A 1.6 mm brake wire is pinched on a steel post by an M5 bolt, with this part under the bolt's head.

Seen on the post's flat face, from the bolt's centre:
- the wire crosses 3.8 mm to one side, half sunk in a groove, so 0.8 mm stands proud;
- beyond it, parallel to the wire, a flange rises 5.8 mm from the centre;
- on the other side, a heel 0.5 mm high begins 3.3 mm away, and the post ends at 5 mm, its corners there rounded by 3.5 mm;
- the post is 11 mm wide along the wire.

The bolt's head is 8.5 mm across and is tightened to 6 N m. The part must not turn with it and drag the wire. The wire must hold 600 N. Expect rain and salt, and 60,000 a year.

The washer lies as a bridge from the heel to the wire. At 6 N m the bolt pulls with about 6 kN, and the wire, 3.8 mm away against the heel's 3.3, gets some 46 percent of it, or 2.8 kN. With friction of 0.15 on two sides, that holds about 840 N. The bolt's head reaches over both supports, so 1.52 mm of steel is thick enough.

One edge is straight and lies 0.15 mm from the flange. When the bolt turns, this edge meets the flange and the washer stays put. The opposite end is rounded and stays within the post's end. It is 10 mm wide, with a 5.3 mm hole.

The shape is flat and of one thickness, so it is pierced and blanked from C45 strip in one stroke. It is hardened to 40 HRC so the wire doesn't dent it, then chromed against rust and baked.

The model, in CadQuery:

```python
"""Clamp washer."""

import cadquery as cq

FLANGE_T = 1.5
ANCHOR_Z = 7.3
CLAMP_WASHER, CLAMP_PLAY = (5.3, 10, 1.52), 0.15


def clamp_outline():
    """Corners, with their radii: round at the heel, straight along the flange."""
    r, edge = CLAMP_WASHER[1] / 2, ANCHOR_Z - FLANGE_T - CLAMP_PLAY
    return [(-r, -r, r - 0.5), (r, -r, r - 0.5), (r, edge, 0.8), (-r, edge, 0.8)]


washer = (
    cq.Workplane("XY")
    .polyline([corner[:2] for corner in clamp_outline()])
    .close()
    .extrude(CLAMP_WASHER[2])
)
for x, y, rounding in clamp_outline():
    corner = cq.selectors.NearestToPointSelector((x, y, CLAMP_WASHER[2] / 2))
    washer = washer.edges("|Z").edges(corner).fillet(rounding)

washer = washer.faces(">Z").workplane(origin=(0, 0, 0)).hole(CLAMP_WASHER[0])

result = washer
```
